Where two wrist housings of a robot arm meet, one turns against the other at up to 180°/s, either way. Both are 88 mm across and their faces stand 1 mm apart. A spigot of 77.95 mm passes through the middle of the gap.

We need a ring that fills this gap, keeps dust and fingernails out, and lets the faces glide if they ever touch. It gets no grease, must not drag noticeably, and must not show beyond the housings. It is slipped over the spigot's end before the joint is closed. It carries no load; the joint has its own bearing and its own grease seal. With three such seams in an arm, that makes 6,000 rings a year.

Dry gliding with next to no drag points to PTFE. The speed is low, π × 0.087 m × 0.5 turns a second = 0.14 m/s, and nothing presses on the ring, so wear hardly matters.

The ring is 0.8 mm thick in the 1 mm gap. The 0.2 mm left over keeps it from being pinched when the faces are not quite true. Its bore of 78.3 mm leaves 0.18 mm round the spigot, so it floats and turns with either side. Outside it measures 87 mm and stays 0.5 mm inside the housings' edge.

A plain flat ring can be turned and parted off PTFE tube, with no mould. It stays closed, without a split, because it slips on from the spigot's end.

The model, in OpenSCAD:

```openscad
// Wrist slide ring.

$fn = 192;

SLIDE_RING_T = 0.8;
d = 88;
spigot = 78;
eps = 0.01;

module ring(bore, outside, width) {
    difference() {
        cylinder(d = outside, h = width);
        translate([0, 0, -eps])
            cylinder(d = bore, h = width + 2 * eps);
    }
}

ring(spigot + 0.3, d - 1, SLIDE_RING_T);
```
